- Foot of a slim post, about 600 mm tall, that carries a light optical sensor beside a balancing machine. The post is slid along a T-slot and clamped by turning it.
- Datum: the bed's flat way, with the slot's centreline.
- Slot: 14 mm wide at the top, its floor 25 mm below the way. The way reaches 40 mm to either side of the centreline.
- T-nut, M12: its thread starts 8 mm below the way.
- Post: 16 mm across, stepping down to an M12 end 44 mm long. The step presses on this part.
- Load: a sensor and boom under 1 kg, and knocks from sleeves.
- Oily surroundings; 100 pieces a year.

The height follows from the post's 44 mm end. At 22 mm the end reaches 22 mm below the way: 14 mm into the nut's thread and 3 mm short of the slot's floor. A base under 19 mm would let the post bottom before it clamps.

The base spreads the clamping force on both sides of the slot. At 46 mm across it bears on 14 mm of way each side, inside its chamfer, and stays within the 40 mm available. Being round, it needs no alignment when the post is turned tight.

It is faced, chamfered and drilled from bright C45 bar, then blackened. The 12.5 mm hole clears the M12 end but leaves the post's 16 mm step a ring to press on. Chamfers of 2 mm keep the rims from catching on the way.

CAD program (CadQuery, mm):

```python
"""Stand base."""

import cadquery as cq

STAND_BASE_D = 46
STAND_BASE_H = 22

result = (
    cq.Workplane("XY")
    .circle(STAND_BASE_D / 2)
    .extrude(STAND_BASE_H)
    .edges("%CIRCLE")
    .chamfer(2)
    .faces(">Z")
    .workplane()
    .hole(2 * 6.25)
)
```
